We need the drive-side half of a right robot thigh, 60 a year. Datum: knee-drive axis, x toward the knee, z = 0 on the drive's face, thigh toward +z, the leg's back at −y.

Drive: 82 mm neck, eight M4 threads at radius 37 from 22.5°, 56 mm turning hub. The hub's 4 mm stop pin reaches radius 31.4 and travels from 23° to 138°, between z = 0 and 4.3. A crank sweeps radius 37 above z = 4.5.

The other half meets this one at z = 13, with M3 threads at (45, −42), (115, −40.8), (175, −39.8), (56, 5.2), (115, −1.5), (175, −3.5) and a 3 mm dowel at (80, −41.4). Between them a rod sweeps y = −9 to −35.

Knee at (235, 0): 12 mm shaft, bearing stack from z = 3.8, 20.7 mm cap outside. The shank starts at z = 4; its lever sweeps radius 37.5.

Load: 215 N at the foot, 36 N m peak at the drive. It shows, in white.

Two open shells screwed together make a stiff box and let the rod go in first. I mill this one from 20 mm plate of 6061 and paint it. At 60 a year a casting tool wouldn't pay.

The shell is 15 mm deep with 2.5 mm walls. Its beam runs behind the line from hip to knee, because the rod sweeps there. The floor varies with its job: 4 mm under the drive's seat, 1.6 mm along the beam, 5.3 mm at the knee.

The drive's neck sits in a recess 2 mm deep, and its screws are sunk flush from inside, 0.5 mm under the crank. A notch beside the 57 mm hole gives the stop pin its travel, and 1.5° more at each end.

At the knee the wall is cut away for the shank, which clears the cheek by 0.7 mm. A boss 0.5 mm higher touches only the bearing stack. Six screw heads sink into bosses from the drive side.

The model, in FreeCAD:

```python
"""Inner thigh right."""

import math
import FreeCAD as App
import Part
from FreeCAD import Vector

THIGH = 235
LEVER_ANGLE = 192  # the shank's lever, from the line knee to foot
BEND_RANGE = (35, 150)
CLEAR = {3: 3.4, 4: 4.5}
SINK = {3: 6.72, 4: 8.96}  # ISO 10642 heads
CBORE = {3: 6, 4: 8}
LEAD_IN = 0.4
CUTTER_R = 3.2  # inside corners of milled pockets
NECK_D = 82
MOUNT_R, MOUNT_ANGLES = 37, [22.5 + 45 * k for k in range(8)]
PASS_D = 57
STOP_PIN = (4, 10)
STOP_MARGIN = 1.5
SLOT_R, SLOT_CORNER = 32.2, 1.2
PILOT_DEPTH = 2
THIGH_IN = -2
LEG_PLANE = 13
THIGH_WHEELS = [(0, 0, 47.5), (75, -39, -34), (196, -22, -22), (THIGH, 0, 21), (208, 16, 28)]
THIGH_EDGE, THIGH_WALL, THIGH_SKIN = 3, 2.5, 1.6
HIP_FLOOR = 4
HIP_ROOM_R = 45
THIGH_SCREWS = [(45, 42), (115, 40.8), (175, 39.8), (56, -5.2), (115, 1.5), (175, 3.5)]
THIGH_DOWEL = (80, 41.4)
THIGH_BOSS_R = 3.8
THIGH_SEAT = 1.2
KNEE_MOUTH = [(197, -30), (270, -30), (270, 55), (211, 55), (211, 30), (197, 30)]
CHEEK_X, CHEEK_T, KNEE_BOSS_D, KNEE_BOSS_T = 192, 5.3, 15.5, 5.8
CAP_OD = 21
CAP_SINK = 2.5
KNEE_BEARING = (12, 24, 6)


def polar(radius, angle):
    return radius * math.cos(math.radians(angle)), radius * math.sin(math.radians(angle))


def ring_of(radius, angles):
    return [polar(radius, angle) for angle in angles]


def span_normal(wheel, onward):
    """The direction, square to the belt and out of it, of the span between two wheels."""
    (x0, y0, r0), (x1, y1, r1) = wheel, onward
    return math.degrees(math.atan2(y1 - y0, x1 - x0) - math.acos(round((r0 - r1) / math.hypot(x1 - x0, y1 - y0), 12)))


def belt(wheels):
    """The face inside a belt laid anticlockwise round wheels (x, y, radius); a negative radius bears on it from outside."""
    following = wheels[1:] + wheels[:1]
    normals = [span_normal(wheel, onward) for wheel, onward in zip(wheels, following)]
    edges = []
    for k, ((x, y, r), (x1, y1, r1)) in enumerate(zip(wheels, following)):
        arrive, leave = normals[k - 1], normals[k]
        turn = (leave - arrive) % 360 - (360 if r < 0 else 0)
        start, middle, end = [Vector(x, y, 0) + Vector(*polar(r, angle), 0) for angle in (arrive, arrive + turn / 2, leave)]
        onward = Vector(x1, y1, 0) + Vector(*polar(r1, leave), 0)
        if (end - start).Length > 1e-6:
            edges.append(Part.Arc(start, middle, end).toShape())
        if (onward - end).Length > 1e-6:
            edges.append(Part.LineSegment(end, onward).toShape())
    return Part.Face(Part.Wire(edges))


def boss_on_span(boss, wheel, onward):
    """The wheels round a boss on a straight wall, with the cutter's corners beside it."""
    normal = span_normal(wheel, onward)
    nx, ny = polar(1, normal)
    x, y = boss
    out = (wheel[0] - x) * nx + (wheel[1] - y) * ny + wheel[2] - CUTTER_R
    along = math.sqrt((THIGH_BOSS_R + CUTTER_R) ** 2 - out ** 2)
    before, after = [(x + out * nx - way * ny, y + out * ny + way * nx, CUTTER_R) for way in (-along, along)]
    return [before, (x, y, -THIGH_BOSS_R), after]


def boss_on_wheel(boss, wheel):
    """The wheels round a boss on a wall that bulges into the room, with the cutter's corners beside it."""
    cx, cy, r = wheel
    x, y = boss
    away, reach = math.hypot(x - cx, y - cy), CUTTER_R - r
    middle = math.degrees(math.atan2(y - cy, x - cx))
    aside = math.degrees(math.acos((away ** 2 + reach ** 2 - (THIGH_BOSS_R + CUTTER_R) ** 2) / (2 * away * reach)))
    before, after = [(cx + dx, cy + dy, CUTTER_R) for dx, dy in ring_of(reach, (middle + aside, middle - aside))]
    return [before, (x, y, -THIGH_BOSS_R), after]


def corner_on_span(x, wheel, onward):
    """The cutter's place at x against a straight wall."""
    nx, ny = polar(1, span_normal(wheel, onward))
    return x, (wheel[0] * nx + wheel[1] * ny + wheel[2] - CUTTER_R - x * nx) / ny, CUTTER_R


def stop_slot(start, end):
    """The notch beside a hub's hole, in which its stop pin runs between these angles; the pin's flank meets its flat ends."""
    corner_r = SLOT_R - SLOT_CORNER
    beyond = STOP_MARGIN + math.degrees(math.asin((STOP_PIN[0] / 2 - SLOT_CORNER) / corner_r))
    return belt([(0, 0, STOP_PIN[0] / 2), (*polar(corner_r, start - beyond), SLOT_CORNER), (0, 0, SLOT_R), (*polar(corner_r, end + beyond), SLOT_CORNER)])


KNEE_SLOT = [180 + LEVER_ANGLE - bend for bend in BEND_RANGE[::-1]]


def thigh_half(hip_floor):
    """Half of the thigh's box, lying on its outer face at z = 0."""
    depth = LEG_PLANE - THIGH_IN
    up = Vector(0, 0, depth)
    half = belt(THIGH_WHEELS).extrude(up)
    half = half.makeFillet(THIGH_EDGE, [e for e in half.Edges if e.CenterOfMass.z < 1e-3])

    hip, under, rise, knee, crown = [(x, y, r - THIGH_WALL) for x, y, r in THIGH_WHEELS]
    lower = [w for boss in THIGH_SCREWS[4:] for w in boss_on_span(boss, under, rise)]
    upper = [w for boss in (THIGH_SCREWS[2], THIGH_SCREWS[1], THIGH_DOWEL) for w in boss_on_span(boss, crown, hip)]
    room = belt([hip, under, *boss_on_wheel(THIGH_SCREWS[3], under), under, *lower, rise, knee, crown,
                 *upper, *boss_on_span(THIGH_SCREWS[0], crown, hip)]).extrude(up)

    hip_end = THIGH / 2 - 20
    hip_side = Part.makeBox(hip_end + 100, 200, depth + 2, Vector(-100, -100, -1))
    hip_room = room.common(hip_side).translated(Vector(0, 0, hip_floor))
    half = half.cut(hip_room)

    knee_side = Part.makeBox(200, 200, depth + 2, Vector(THIGH / 2 + 20, -100, -1))
    mouth = Part.Face(Part.makePolygon([Vector(x, y, 0) for x, y in KNEE_MOUTH + KNEE_MOUTH[:1]])).extrude(up)
    knee_room = room.common(knee_side).fuse(mouth).removeSplitter().translated(Vector(0, 0, CHEEK_T))
    half = half.cut(knee_room)

    near, far = HIP_ROOM_R + 20 + CUTTER_R, CHEEK_X - CUTTER_R
    near_low = (near, under[1] + math.sqrt((CUTTER_R - under[2]) ** 2 - (near - under[0]) ** 2), CUTTER_R)
    channel = belt([near_low, under, *lower, corner_on_span(far, under, rise),
                    corner_on_span(far, crown, hip), *upper, corner_on_span(near, crown, hip)]).extrude(up)
    half = half.cut(channel.translated(Vector(0, 0, THIGH_SKIN))).removeSplitter()

    at_knee = Vector(THIGH, 0, 0)
    half = half.fuse(Part.makeCylinder(KNEE_BOSS_D / 2, KNEE_BOSS_T, at_knee)).removeSplitter()
    half = half.cut(Part.makeCylinder(CAP_OD / 2, CAP_SINK, at_knee))
    half = half.cut(Part.makeCylinder(KNEE_BEARING[0] / 2, depth, at_knee))
    half = half.cut(Part.makeCylinder(3 / 2, 6, Vector(*THIGH_DOWEL, depth - 6)))
    return half.removeSplitter()


def make_inner_thigh_left():
    thigh = thigh_half(HIP_FLOOR - THIGH_IN).translated(Vector(0, 0, THIGH_IN))
    outside = Vector(0, 0, THIGH_IN)
    thigh = thigh.cut(Part.makeCylinder(NECK_D / 2, PILOT_DEPTH, outside))
    thigh = thigh.cut(Part.makeCone(NECK_D / 2 + LEAD_IN, NECK_D / 2, LEAD_IN, outside))
    thigh = thigh.cut(Part.makeCylinder(PASS_D / 2, LEG_PLANE - THIGH_IN, outside))
    thigh = thigh.cut(stop_slot(*KNEE_SLOT).extrude(Vector(0, 0, HIP_FLOOR)))
    sink_depth = (SINK[4] - CLEAR[4]) / 2
    for x, y in ring_of(MOUNT_R, MOUNT_ANGLES):
        thigh = thigh.cut(Part.makeCylinder(CLEAR[4] / 2, HIP_FLOOR - THIGH_IN, Vector(x, y, THIGH_IN)))
        thigh = thigh.cut(Part.makeCone(CLEAR[4] / 2, SINK[4] / 2, sink_depth, Vector(x, y, HIP_FLOOR - sink_depth)))
    for x, y in THIGH_SCREWS:
        thigh = thigh.cut(Part.makeCylinder(CLEAR[3] / 2, LEG_PLANE - THIGH_IN, Vector(x, y, THIGH_IN)))
        thigh = thigh.cut(Part.makeCylinder(CBORE[3] / 2, THIGH_SEAT - THIGH_IN, Vector(x, y, THIGH_IN)))
    return thigh.removeSplitter()


part = make_inner_thigh_left()

result = part.mirror(Vector(0, 0, 0), Vector(0, 1, 0))
Part.show(result)
```
